Four guide rollers hold a truck's fork carriage upright in its mast rails, and each needs a pin, which makes 160 a year. The pin stands square on a 15.88 mm steel plate with a 35 mm bore. The roller's inner ring has a 35 mm bore, is 29 mm wide and 50 mm in outside diameter, and is set off by a 1 mm shim; its near face must lie 4.5 mm from the plate. A bronze cap with a locating boss, 23.9 mm in diameter and 8 mm long, clamps the ring from outside with a central M8 screw and also takes side thrust. The radial load is 11 kN at the middle of the roller, and 1.25 times that in shocks.

At the plate's face the load has a lever of 19 mm: 11 kN × 19 mm over a 35 mm pin is 50 MPa, or 62 MPa in a shock. S355 is ample and, unlike a hardened pin, welds well to the carriage.

Turned from bar, the stub has a 12 mm spigot for the plate's bore. It leaves almost 4 mm of the bore free for a plug weld from the back, away from the roller's seat. A collar, 48 mm in diameter and 3.5 mm thick, bears on the plate and, with the shim, sets the roller's distance.

The seat ends 1 mm short of the ring's outer face, so the cap clamps the ring and not the stub. A 24 mm socket centres the cap, with 1 mm to spare at its bottom, and the M8 thread below is 16 mm deep. Paint is masked off the seat.

The part in CadQuery (millimetres):

```python
"""Guide stub. The pin of a guide roller. It is plug-welded from the inside of the guide plate, away from the roller's seat."""

import cadquery as cq

PITCH = {3: 0.5, 4: 0.7, 5: 0.8, 6: 1, 8: 1.25, 10: 1.5, 12: 1.75, 16: 2}
GUIDE_PIN = 35
GUIDE_RACE_W = 29
GUIDE_COLLAR, GUIDE_SHIM, GUIDE_SPIGOT, GUIDE_THREAD = (48, 3.5), (45, 1), 12, 16  # the shim is chosen to give the side play
GUIDE_PILOT = (24, 8)
GUIDE_RACE_Z = GUIDE_COLLAR[1] + GUIDE_SHIM[1]
GUIDE_CAP_Z = GUIDE_RACE_Z + GUIDE_RACE_W

GUIDE_END_Z, GUIDE_SOCKET_Z, GUIDE_SEAT_R = GUIDE_CAP_Z - 1, GUIDE_CAP_Z - GUIDE_PILOT[1] - 1, GUIDE_PIN / 2 - 0.01
GUIDE_SEAT_LINE = [(GUIDE_SEAT_R - 1, GUIDE_END_Z), (GUIDE_SEAT_R, GUIDE_END_Z - 1), (GUIDE_SEAT_R, GUIDE_COLLAR[1]), (GUIDE_COLLAR[0] / 2, GUIDE_COLLAR[1])]
GUIDE_SPIGOT_LINE = [(GUIDE_SEAT_R - 1, -GUIDE_SPIGOT), (GUIDE_SEAT_R, 1 - GUIDE_SPIGOT), (GUIDE_SEAT_R, 0), (GUIDE_COLLAR[0] / 2, 0)]
GUIDE_SOCKET_LINE = [(GUIDE_PILOT[0] / 2 + 0.5, GUIDE_END_Z), (GUIDE_PILOT[0] / 2, GUIDE_END_Z - 0.5), (GUIDE_PILOT[0] / 2, GUIDE_SOCKET_Z)]

stub = (
    cq.Workplane("XZ")
    .polyline([(0, -GUIDE_SPIGOT), *GUIDE_SPIGOT_LINE, *GUIDE_SEAT_LINE[::-1], *GUIDE_SOCKET_LINE, (0, GUIDE_SOCKET_Z)])
    .close()
    .revolve(360, (0, 0, 0), (0, 1, 0))
)

socket_floor = cq.Workplane("XY", origin=(0, 0, GUIDE_SOCKET_Z))
thread = socket_floor.circle(8 / 2).extrude(-GUIDE_THREAD)
drill = socket_floor.circle(round(8 - PITCH[8], 1) / 2).extrude(-(GUIDE_THREAD + 3 * PITCH[8]), combine=False)

result = stub.cut(thread).cut(drill)
```
